At the back of a tractor two upright cheeks, 20 mm thick and 150 mm apart over their outsides, end in vertical edges from 440 to 635 mm above the ground. A towing jaw has to be carried on them and be replaceable: its foot is 100 mm wide, 25 mm thick, reaches from 425 to 640 mm, and has four M16 clearance holes 28 mm either side of the middle at 445 and 620 mm. The trailer pulls straight back at 530 mm height with up to 32 kN, about the most the tyres can grip; five are made a year.

A flat plate across the ends of the cheeks closes the bracket and gives the jaw a face to bolt to. It is 25 mm S355, 174 mm wide and 227 mm high, laser-cut, with four M16 threads cut right through. With tapped holes nobody has to hold nuts between the cheeks when the jaw is changed. M16 × 45 screws through the 25 mm foot have 20 mm of thread in the plate.

The plate stands 12 mm outside each cheek and at least 12 mm past their ends, for a fillet weld all round.

Each screw carries 32 / 4 = 8 kN, or 51 MPa. The screws pull 27 mm inside the cheeks, so each side sees 16 kN × 27 mm = 430 N m. Spread over about 140 mm of height, 25 mm of thickness keeps that to 30 MPa.

The model, in CadQuery:

```python
"""Tow plate, drawn lying flat: x runs across from the middle, y is the height above the ground, z runs rearward from the ends of the cheeks."""

import cadquery as cq

END_T = 25
TOW_X = 75
TOW_BOLTS = [(x, z) for x in (-28, 28) for z in (445, 620)]


def rounded(x0, x1, y0, y1, radius, thickness):
    return (
        cq.Workplane("XY")
        .center((x0 + x1) / 2, (y0 + y1) / 2)
        .rect(x1 - x0, y1 - y0)
        .extrude(thickness)
        .edges("|Z")
        .fillet(radius)
    )


def holes(diameter, points):
    """Through holes along z."""
    return cq.Workplane("XY").pushPoints(points).circle(diameter / 2).extrude(END_T)


end = rounded(-TOW_X - 12, TOW_X + 12, 420, 647, 8, END_T)
end = end.cut(holes(16, TOW_BOLTS))

result = end
```
